We need the body tube of an electric cylinder with 150 mm stroke. It joins a bearing block to a guide head, 224 mm apart, and carries 25.5 kN in tension or compression, 38 kN at the limit. Datum: centre of the rear end, Z forward.
- Both neighbours are 130 mm square, with 99.9 mm spigots, 3 mm high at the rear and 4 at the front. Their M12 screws at (±52, ±52) reach 24 mm in at the rear and 25 at the front.
- A 99 mm piston with a 99.9 mm guide band slides inside. Its two keys, on ±Y, are 11.9 mm wide and reach 54.5 mm from the axis. They stop the rod turning, with 460 N each.
- Magnets in the piston pass at X = ±21, Y = 40. Drop-in switches, 5.1 wide and 5.3 thick, must sense them from the +Y side anywhere along the stroke.
- At home a funnel grease nipple faces +Y at Z = 14 and must be reachable with a pointed nozzle.
- The inside has to breathe.

Workshop dust and splashes. Yearly need: 300.

Almost everything here runs the full length: slots, screw cores, bore, keyways. That suits a 6063 extrusion, sawn slightly over length, with bore and keyways finished by cutting and both ends milled square to the bore, then anodised.

The section is 124 mm square round a 100 mm bore. About 6,000 mm² is left at the screw threads, so 38 kN gives 6 MPa. The thinnest walls are 4 mm, under the 8 mm deep grooves in the side faces and outside the screw threads.

Keyways 12 mm wide run out to 55 mm from the axis, 0.5 mm beyond the keys. T-slots at X = ±29 hold the switches beside the magnets' path. They are on both faces, so the section is symmetrical.

The M12 threads are 30 mm deep, which gives the screws twice their diameter in aluminium. Lead-ins at both ends of the bore help spigots and guide band in.

An M10 x 1 port at Z = 14 opens onto the nipple and is otherwise shut by a screw plug, and an M6 hole at Z = 212 takes a breather. Both enter through a keyway, where the wall is only 6 mm.

The model, in CadQuery:

```python
"""Barrel."""

import cadquery as cq

HOME = 25
OVERTRAVEL = 5
LEAD_IN = 0.5
CORE = {3: 2.5, 4: 3.3, 5: 4.2, 6: 5, 8: 6.8, 10: 8.5, 12: 10.2}
PLATE_T = 20
COVER_H = 66
BLOCK_H = 69
TIE_HOLES = [(x, y) for x in (-52, 52) for y in (-52, 52)]
TIE_THREAD = 30
WELL_Z = 38
LIP_D = 48
REAR_BUFFER = (LIP_D, 62, 8)
BARREL_W, BARREL_L, BARREL_R = 124, 224, 10
GROOVE_W, GROOVE_DEPTH, GROOVE_R = 32, 8, 1
SLOT_X, SLOT_W, SLOT_DEPTH = 29, 10, 4
PANEL_W, PANEL_DEPTH = 27, 1  # the shallow recess between the slots
T_NECK, T_LIP, T_W, T_DEPTH = 5.2, 1.5, 6.6, 5.5  # T-slot for cylinder switches
BORE_D, KEY_W, KEYWAY_TO = 100, 12, 55
PORT_D = 10
BREATHER_Z = 212
NUT_FLANGE_T = 14
Z_PLATE = COVER_H
Z_BLOCK = Z_PLATE + PLATE_T
Z_BARREL = Z_BLOCK + BLOCK_H
Z_NUT = Z_BLOCK + WELL_Z + REAR_BUFFER[2] + OVERTRAVEL
PORT_Z = Z_NUT + NUT_FLANGE_T / 2 + HOME - Z_BARREL  # at home, the ball nut's nipple stands behind the barrel's port
SLOT_PLACES = [(x, side) for x in (-SLOT_X, SLOT_X) for side in (-1, 1)]


def barrel_section(bore, key_w, key_to):
    face = BARREL_W / 2
    slots = [(x, side * face) for x, side in SLOT_PLACES]
    tees = [(x, side * (face - SLOT_DEPTH - (T_LIP + T_DEPTH) / 2)) for x, side in SLOT_PLACES]
    return (
        cq.Sketch()
        .rect(BARREL_W, BARREL_W)
        .vertices()
        .fillet(BARREL_R)
        .reset()
        .push([(0, -face), (0, face)])
        .rect(PANEL_W, 2 * PANEL_DEPTH, mode="s")
        .reset()
        .push(slots)
        .rect(SLOT_W, 2 * SLOT_DEPTH, mode="s")
        .rect(T_NECK, 2 * (SLOT_DEPTH + T_DEPTH), mode="s")
        .reset()
        .push(tees)
        .rect(T_W, T_DEPTH - T_LIP, mode="s")
        .reset()
        .circle(bore / 2, mode="s")
        .rect(key_w, 2 * key_to, mode="s")
        .push(TIE_HOLES)
        .circle(CORE[12] / 2, mode="s")
        .reset()
    )


barrel = cq.Workplane("XY").placeSketch(barrel_section(BORE_D, KEY_W, KEYWAY_TO)).extrude(BARREL_L)

grooves = (
    cq.Workplane("XY")
    .pushPoints([(-BARREL_W / 2, 0), (BARREL_W / 2, 0)])
    .rect(2 * GROOVE_DEPTH, GROOVE_W)
    .extrude(BARREL_L)
    .edges("|Z")
    .fillet(GROOVE_R)
)
barrel = barrel.cut(grooves)

for z, way in ((0, 1), (BARREL_L, -1)):
    lead_in = (
        cq.Workplane("XZ")
        .polyline([
            (0, z),
            (BORE_D / 2 + 2 * LEAD_IN, z),
            (BORE_D / 2 - 2 * LEAD_IN, z + way * 4 * LEAD_IN),
            (0, z + way * 4 * LEAD_IN),
        ])
        .close()
        .revolve(360, (0, 0, 0), (0, 1, 0))
    )
    threads = (
        cq.Workplane("XY", origin=(0, 0, z))
        .pushPoints(TIE_HOLES)
        .circle(12 / 2)
        .extrude(way * TIE_THREAD)
    )
    barrel = barrel.cut(lead_in).cut(threads)

for d, z in ((PORT_D, PORT_Z), (6, BREATHER_Z)):
    port = (
        cq.Workplane("XZ", origin=(0, BARREL_W / 2, z))
        .circle(d / 2)
        .extrude(BARREL_W / 2 - KEYWAY_TO)
    )
    barrel = barrel.cut(port)

result = barrel
```
